Two of these, the same piece back to back, make the large pulley of a mixer's belt drive. Together they must form a groove for a Z-section V-belt (10 × 6 mm) at a datum diameter of 425 mm, with 38° between the flanks. The pulley sits on a hub 38 mm in diameter, whose flange takes four M6 screws on a 55 mm circle. It turns at 184 rpm inside a guard whose sides are 223 mm from the shaft's axis. The tight side of the belt pulls 195 N at full power and about 350 N in a jam. The guard keeps off most of the wet. 500 mixers are built a year, which makes 1,000 discs.

A solid pulley this size would be heavy and mostly air to machine. Here each disc is spun from 1.5 mm DC01 sheet: a flat web, and from about 200 mm radius a rim flared by 19°. Two rims make the 38° groove, smooth as spun. The disc is about 433 mm across, so the belt lies just inside the edge.

The belt wedges the rims apart. 195 N / 212.5 mm / (2 × tan 19°) gives 1.3 N per mm of rim. The webs are spot welded together, with the outer welds 10 mm inside the groove's root, so the lever is about 22 mm and the stress about 80 MPa. A jam makes that nearly 150. DC01 can yield at as little as 140, so in the softest sheet a jam just brings the surface to yield. A flat strip bears 1.5 times that moment before it folds, which is 210 on the same scale, so the rim still holds. Welds further in would lengthen the lever.

The 38.2 mm bore centres the disc on the hub.

The part in CadQuery (millimetres):

```python
"""Large pulley disc."""

from math import cos, radians, sin, tan
import cadquery as cq

SPIN_R = 4
PULLEY_HUB_D = 38
PULLEY_D = 425
GROOVE_W = 8.5
PULLEY_GROOVE = 38
DISC_T, DISC_R, DISC_HOLE = 1.5, 216, PULLEY_HUB_D + 0.2  # the large pulley is two spun discs, back to back: their flared rims are its groove
FLARE = radians(PULLEY_GROOVE / 2)
FLARE_R = PULLEY_D / 2 - GROOVE_W / 2 / tan(FLARE) - DISC_T * tan(FLARE / 2)
RIM_Z = DISC_T + (DISC_R - FLARE_R) * tan(FLARE)
M6 = 6.6

# centre of the bend between the flat and the flared rim
BEND_X = FLARE_R - SPIN_R * tan(FLARE / 2)
BEND_Z = DISC_T + SPIN_R
BEND_OUT = SPIN_R + DISC_T

result = (
    cq.Workplane("XZ")
    .moveTo(DISC_HOLE / 2, DISC_T)
    .lineTo(BEND_X, DISC_T)
    .tangentArcPoint((BEND_X + SPIN_R * sin(FLARE), BEND_Z - SPIN_R * cos(FLARE)), relative=False)
    .lineTo(DISC_R, RIM_Z)
    .lineTo(DISC_R + DISC_T * sin(FLARE), RIM_Z - DISC_T * cos(FLARE))
    .lineTo(BEND_X + BEND_OUT * sin(FLARE), BEND_Z - BEND_OUT * cos(FLARE))
    .tangentArcPoint((BEND_X, 0), relative=False)
    .lineTo(DISC_HOLE / 2, 0)
    .close()
    .revolve(360, (0, 0, 0), (0, 1, 0))
    .faces("<Z")
    .workplane(origin=(0, 0, 0))
    .polarArray(27.5, 45, 360, 4)
    .hole(M6)
)
```
